Hot secondary air in a wood stove comes up the middle of the back wall and must be shared between two side channels; this part joins the three. Its centreline runs level across the wall. A riser ends 24 mm below that line, with an inside 70 wide and 27 deep from the wall, and is fed by a 1,300 mm² inlet. The side channels' 3 mm webs have their facing sides 177 mm to the left and right of the middle; windows in them are 48.5 high and 35 deep from the wall, with 6 mm corner radii. The firebox's width scatters slightly. A 300 mm steel angle that holds up the rear edge of a 1.1 kg baffle board is welded to the front, from 6 below the line to 14 above it. All joints are welded, in the fire's heat. Two thousand are needed each year.

With the back wall as its fourth side, the channel can be an open U, which costs two folds and no closing seam of its own. It is 3 mm S235, laser-cut, folded, welded and painted.

Outside it measures 48 high and 35 deep, so it slips into the side channels' windows, and its 6 mm outer bend radius matches their corners. The length is 360, which brings each end level with the far face of the 3 mm web. A slip joint lets the ends go in as far as the box's actual width asks.

Inside it is 42 × 32, or 1,344 mm² toward each side, so neither branch is tighter than the inlet. The lower flange has an opening 66 × 23 over the riser. That is about 1,510 mm², and its edge stays 6 clear of the bend. The flat front gives the baffle's angle a face to be welded to.

CAD program (OpenSCAD, mm):

```openscad
// Rear channel.

$fn = 96;
eps = 0.01;

PLATE = 5;
DUCT_T = 3;
BODY_W = 434;
INNER_X = BODY_W / 2 - PLATE;
REAR_INLET = [66, 20];
CHANNEL_D = 35;
REAR_CHANNEL_H = 48;  // its ends slip into the side channels, as far as the box's width asks
CHANNEL_X = INNER_X - CHANNEL_D;

// Section in front of the back wall (y = 0), its two front corners rounded;
// back extends it behind the wall.
module channel_profile(depth, height, radius, back = 0) {
    hull() {
        for (side = [-1, 1])
            translate([radius - depth, side * (height / 2 - radius)])
                circle(r = radius);
        translate([-radius, -height / 2])
            square([radius + back, height]);
    }
}

module channel() {
    rotate([90, 0, 90])
        linear_extrude(height = 2 * (CHANNEL_X + DUCT_T), center = true)
            difference() {
                channel_profile(CHANNEL_D, REAR_CHANNEL_H, 2 * DUCT_T);
                channel_profile(CHANNEL_D - DUCT_T, REAR_CHANNEL_H - 2 * DUCT_T, DUCT_T, eps);
            }
}

// opens into the rear riser
module inlet() {
    translate([0, 0, -REAR_CHANNEL_H])
        linear_extrude(height = REAR_CHANNEL_H)
            offset(r = 3)
                offset(delta = -3)
                    square([REAR_INLET[0], 2 * (CHANNEL_D - 4 * DUCT_T)], center = true);
}

difference() {
    channel();
    inlet();
}
```
